A lit disc stands above the tail of a toy quadcopter. The stalk carries it and hides its two leads. Heights are from the floor of the socket in the hull.

- Hull socket: 8.7 mm across at its floor, widening upward by 0.6° a side; about 14 mm deep at the front and 5.5 mm at the back; 1 mm floor. A key 1.1 mm wide reaches in from the front, up to 2.5 mm. A 1.4 x 5 mm screw comes up through the centre, 4 mm past the floor.
- Disc: underside at 25.1 mm. Its ring is 8.7 mm inside and 1 mm deep, with a front key 1.2 mm wide. A 1.4 mm screw comes down through the centre, 4.8 mm past the underside.
- Leads: two, 0.5 mm thick, entering and leaving beside the screws, from 1.9 mm off the axis. Their plug, 4.3 x 3.2 mm, is already on, so they can't be threaded.
- Load: the 139 g craft landing upside down on the disc.
- 100,000 a year.

The leads decide the shape. The screws need a boss in the middle, and the leads' plug can't pass the 1.6 mm left between boss and wall. So the stalk is a tube with a slit along its front, 1.4 mm wide halfway and 1.7 mm at the ends, and the leads are laid in from the side. The same slit takes the keys of hull and disc, so the disc can't turn.

A central boss, 2.9 mm at its ends, takes both screws in 1.1 mm pilots 5.5 mm deep. A 0.9 mm rib at the back ties it to the wall. The leads lie in the ring-shaped space between boss and wall.

Outside it measures 8.5 mm at the ends and about 8.8 mm halfway, because the mould parts at half height and each half needs draft. Both ends are alike, so it can't be fitted the wrong way up.

ABS is stiff enough to keep the disc upright and holds threads well. The inverted landing remains to be tested.

CAD program (CadQuery, mm):

```python
"""Stalk. A tube round a screw boss, with a slit that the disc's leads are laid in through; both ends are alike.

The floor of the hull's socket lies at z = 63.5, and the front is toward -y.
"""

import math
import cadquery as cq

DRAFT = 0.6
PILOT = 1.1
BOSS = 2.9
PILOT_DEPTH = 4.9
STALK_D = 8.6
STALK_Z = (63.5, 88.6)
STALK_SLIT = 1.4


def rod(d, start, end):
    """A plain cylinder between two heights."""
    return cq.Workplane("XY", origin=(0, 0, min(start, end))).circle(d / 2).extrude(abs(end - start))


def pin(d, start, end, draft=DRAFT):
    """A boss or a cored hole: d across at the height start, and wider by the draft toward the height end."""
    height = abs(end - start)
    more = math.tan(math.radians(draft)) * height
    cone = cq.Solid.makeCone(
        d / 2, d / 2 + more, height, cq.Vector(0, 0, start), cq.Vector(0, 0, math.copysign(1, end - start))
    )
    return cq.Workplane(obj=cone)


def rib(x, y, start, end, draft=DRAFT):
    """A rib or a pocket: x by y at the height start, and wider by the draft toward the height end."""
    more = math.tan(math.radians(draft)) * abs(end - start)
    width, depth = abs(x[1] - x[0]), abs(y[1] - y[0])
    return (
        cq.Workplane("XY", origin=(sum(x) / 2, sum(y) / 2, start))
        .rect(width, depth)
        .workplane(offset=end - start)
        .rect(width + 2 * more, depth + 2 * more)
        .loft(ruled=True)
    )


def about(middle, size):
    return middle - size / 2, middle + size / 2


middle = sum(STALK_Z) / 2
stalk = (
    pin(STALK_D - 0.1, STALK_Z[1], middle)
    .cut(pin(STALK_D - 2.2, middle, STALK_Z[1]))
    .union(pin(BOSS, STALK_Z[1], middle))
    .union(rib(about(0, 0.9), (0, STALK_D / 2 - 0.5), STALK_Z[1], middle))
    .cut(rib(about(0, STALK_SLIT), (-STALK_D, -BOSS + 0.3), middle, STALK_Z[1]))
    .cut(rod(PILOT, STALK_Z[1] - PILOT_DEPTH - 0.6, STALK_Z[1]))
    .mirror("XY", (0, 0, middle), union=True)
)

result = stalk
```
